Amber light bars under a serving robot's head show guests which way it is busy. The diffuser is the bar they see, and it also carries the light's circuit board.

- Datum: the inside face of the head's plastic wall, which is 3 mm thick.
- Slot in the wall: 87 x 11.5 mm clear, with round corners.
- The bar should stand about 3 mm out of the wall.
- Board: 132 x 16 x 1.6 mm, with eight amber LEDs toward the slot and two 3.2 mm holes 122 mm apart, for 2.9 mm tapping screws. It takes under 1 W.
- Seen from below, the bar should glow evenly, without dots.
- It goes in from inside; the wall offers no screw holes.
- Wiped with wet cloths.
- Two to a robot, 4,000 a year.

With no holes in the wall, the part must hold itself and the board. I give it a flange, 132 x 18 mm and 2 mm thick, which is taped to the wall's inside and also seals the slot.

Through the slot goes a hollow bar, 86 x 11 mm, with walls of 1.6 mm. It reaches 6 mm down from the wall's inside, so 3 mm shows. Its lower edges are rounded by 3 mm.

Dots come from LEDs too close to the face. Two bosses, 7.5 mm high, lift the board off the flange, so the light travels about 14 mm before it meets the bar's floor, and neighbouring LEDs overlap. The bosses stand 61 mm from the middle, beyond the slot's ends, so neither they nor their screws throw a shadow into the bar.

Amber polycarbonate gives the colour and takes knocks and cleaning. It must be a milky, light-scattering grade: through a clear one, guests would see each LED as a dot however far back the board sits. It is moulded, opening square to the flange, with the gate at the flange's hidden end.

The part in CadQuery (millimetres):

```python
"""Canopy light diffuser. Its flange lies in the canopy at z = 0; the bar stands through the underside."""

import math
import cadquery as cq

WALL = 3
BOSS_D = 6.4
PILOT_D = 2.3
LIGHT_W = 16
LIGHT_BOARD_L = 132
LIGHT_HOLES = 122
CANOPY_LIGHT_L = 86
CANOPY_LIGHT_W = 11
SIDES = (-1, 1)


def tan(degrees):
    return math.tan(math.radians(degrees))


def peg(point, way, d, length, draft):
    """A boss or a core pin; with draft it grows along its way."""
    return cq.Solid.makeCone(d / 2, d / 2 + length * tan(draft), length, cq.Vector(*point), cq.Vector(*way))


def pilot(point, way, deep):
    """A cored hole for a 2.9 tapping screw."""
    return peg(point, way, PILOT_D + 0.1, deep, -0.6)


def pad(z, w, h, r, length, taper=0):
    """A rounded rectangle drawn up from height z, or down if the length is negative."""
    outline = cq.Sketch().rect(w, h).vertices().fillet(r)
    return cq.Workplane("XY", origin=(0, 0, z)).placeSketch(outline).extrude(length, taper=taper)


FLANGE_T = 2


def trough(length, width, deep, inset=0.0):
    return (
        pad(inset, length - 2 * inset, width - 2 * inset, width / 2 - 1 - inset, -deep, 2)
        .faces("<Z")
        .edges()
        .fillet(3 - inset)
    )


CANOPY_BOSS_H = 7.5

part = (
    trough(CANOPY_LIGHT_L, CANOPY_LIGHT_W, WALL + 3)
    .union(pad(0, LIGHT_BOARD_L, LIGHT_W + 2, 3, FLANGE_T))
    .cut(trough(CANOPY_LIGHT_L, CANOPY_LIGHT_W, WALL + 3, 1.6))
    .cut(pad(1.6, CANOPY_LIGHT_L - 3.2, CANOPY_LIGHT_W - 3.2, CANOPY_LIGHT_W / 2 - 2.6, 1))
)
for s in SIDES:
    top = (s * LIGHT_HOLES / 2, 0, FLANGE_T + CANOPY_BOSS_H)
    part = part.union(peg(top, (0, 0, -1), BOSS_D - 0.6, CANOPY_BOSS_H + 1, 1))
    part = part.cut(pilot(top, (0, 0, -1), 12))

result = part
```
